Where a servo's lead leaves the case, it must be gripped and kept from bending sharply at the wall. The wall is up to 1.4 mm thick and has a notch 5.6 mm wide that, measured from the joint between the two case halves, reaches 2.7 mm down and 0.9 mm up; the halves close over the part. Through it pass three 1.3 mm cores side by side, centred 0.45 mm below the joint, and one 1.0 mm wire under the middle core; users tug and flex the lead by hand, in dry surroundings, and 100,000 are needed a year.

The part has to be soft enough to be squeezed and to bend with the lead, so it is moulded in TPE. A slide forms the bore, which follows the outline of the four wires.

The neck is 0.2 mm taller than the notch at top and bottom. Closing the case therefore presses it onto the wires and grips them. A flange on each side of the wall, 1.5 mm apart, stops it from being pulled out or pushed in; at the sides they overlap the notch by 0.6 to 0.75 mm.

Outside, a nose that reaches 5 mm from the wall tapers from 6.4 to 5.8 mm wide and gives way gradually as the lead bends. Its last 2 mm are opened 0.2 to 0.3 mm a side beyond the bundle of wires, so that they don't bend over a tight edge. Nose and flanges are widest at one level, where the mould parts; the neck, widest a little higher, is soft enough to strip.

CAD program (FreeCAD, mm):

```python
"""Grommet. Origin: on the outside of the end wall, in the joint between the case halves."""

import math

import FreeCAD as App
import Part
from FreeCAD import Vector

COVER_WALL = 1.4
GROMMET_L, GROMMET_W, GROMMET_TIP_W, GROMMET_LOW, GROMMET_HIGH, GROMMET_TIP_HIGH = 5.0, 6.4, 5.8, -3.0, 1.7, 1.1
FLANGE_T, FLANGE_OUT, ARCH_H, ARCH_LEAN, MOUTH_L = 0.9, 0.3, 0.9, 0.15, 2.0
NECK_W, NECK_LOW, NECK_HIGH, NECK_SQUEEZE = 5.6, -2.7, 0.9, 0.2
CORE_D, FEEDBACK_D = 1.3, 1.0
RIBBON_Z = -0.45
WAIST_Z = -1.35  # where the grommet is widest
FEEDBACK_Z = RIBBON_Z - (CORE_D + FEEDBACK_D) / 2
LEAD_Z = RIBBON_Z - FEEDBACK_D / 2  # the middle of all four wires


def line(x, *points):
    """Straight edges through the (y, z) points, at x."""
    return Part.makePolygon([Vector(x, y, z) for y, z in points]).Edges


def arc(x, *points):
    """An arc through three (y, z) points, at x."""
    return [Part.Arc(*[Vector(x, y, z) for y, z in points]).toShape()]


def grommet_notch(squeeze=0):
    """The notch in the end wall, as seen along x; with squeeze, the grommet's neck that it presses onto the lead."""
    low, high = NECK_LOW - squeeze, NECK_HIGH + squeeze
    return Part.Wire(line(0, (-NECK_W / 2, 0), (-NECK_W / 2 + 0.1, low), (NECK_W / 2 - 0.1, low), (NECK_W / 2, 0),
                          (NECK_W / 2 - 0.05, high), (-NECK_W / 2 + 0.05, high), (-NECK_W / 2, 0)))


def arch(x, width, low, high):
    """The grommet's section at x: flat below, arched above."""
    y, eaves = width / 2 - ARCH_LEAN, high - ARCH_H
    return Part.Wire(
        line(x, (-y, eaves), (-width / 2, WAIST_Z), (-y, low), (y, low), (width / 2, WAIST_Z), (y, eaves))
        + arc(x, (y, eaves), (0, high), (-y, eaves))
    )


def flange(x, out):
    return arch(x, GROMMET_W + 2 * out, GROMMET_LOW - out, GROMMET_HIGH + out)


def lead_bore():
    """The section of the four wires, which the grommet grips."""
    x = COVER_WALL + 1 + FLANGE_T
    r, f = CORE_D / 2, FEEDBACK_D / 2
    top, bottom = RIBBON_Z + r, RIBBON_Z - r
    return Part.Wire(
        line(x, (-CORE_D, top), (CORE_D, top))
        + arc(x, (CORE_D, top), (CORE_D + r, RIBBON_Z), (CORE_D, bottom))
        + line(x, (CORE_D, bottom), (f, bottom), (f, FEEDBACK_Z))
        + arc(x, (f, FEEDBACK_Z), (0, FEEDBACK_Z - f), (-f, FEEDBACK_Z))
        + line(x, (-f, FEEDBACK_Z), (-f, bottom), (-CORE_D, bottom))
        + arc(x, (-CORE_D, bottom), (-CORE_D - r, RIBBON_Z), (-CORE_D, top))
    )


def mouth(x, inset):
    """The rounded section of the mouth at x, drawn in by inset."""
    y = (3 * CORE_D + 0.6) / 2 - inset
    h = (CORE_D + FEEDBACK_D + 0.4) / 2 - inset
    r = 0.9 - inset
    low, high = LEAD_Z - h, LEAD_Z + h
    k = r * (1 - math.sqrt(0.5))
    return Part.Wire(
        line(x, (-y + r, low), (y - r, low))
        + arc(x, (y - r, low), (y - k, low + k), (y, low + r))
        + line(x, (y, low + r), (y, high - r))
        + arc(x, (y, high - r), (y - k, high - k), (y - r, high))
        + line(x, (y - r, high), (-y + r, high))
        + arc(x, (-y + r, high), (-y + k, high - k), (-y, high - r))
        + line(x, (-y, high - r), (-y, low + r))
        + arc(x, (-y, low + r), (-y + k, low + k), (-y + r, low))
    )


inner = COVER_WALL + 0.1
nose = Part.makeLoft([arch(-FLANGE_T, GROMMET_W, GROMMET_LOW, GROMMET_HIGH), arch(-GROMMET_L, GROMMET_TIP_W, GROMMET_LOW + 0.1, GROMMET_TIP_HIGH)], True, True)
# the outer flange slopes up to the nose
outer_flange = Part.makeLoft([flange(0, FLANGE_OUT), flange(FLANGE_OUT - FLANGE_T, FLANGE_OUT), flange(-FLANGE_T, 0)], True, True)
inner_flange = Part.Face(flange(inner, FLANGE_OUT)).extrude(Vector(FLANGE_T, 0, 0))
neck = Part.Face(grommet_notch(NECK_SQUEEZE)).extrude(Vector(inner, 0, 0))
grommet = nose.fuse(outer_flange).fuse(neck).fuse(inner_flange).removeSplitter()

grommet = grommet.cut(Part.Face(lead_bore()).extrude(Vector(-2 * GROMMET_L, 0, 0)))
taper = MOUTH_L * math.tan(math.radians(1))
grommet = grommet.cut(Part.makeLoft([mouth(-GROMMET_L, 0), mouth(-GROMMET_L + MOUTH_L, taper)], True, True))

result = grommet.removeSplitter()
Part.show(result)
```
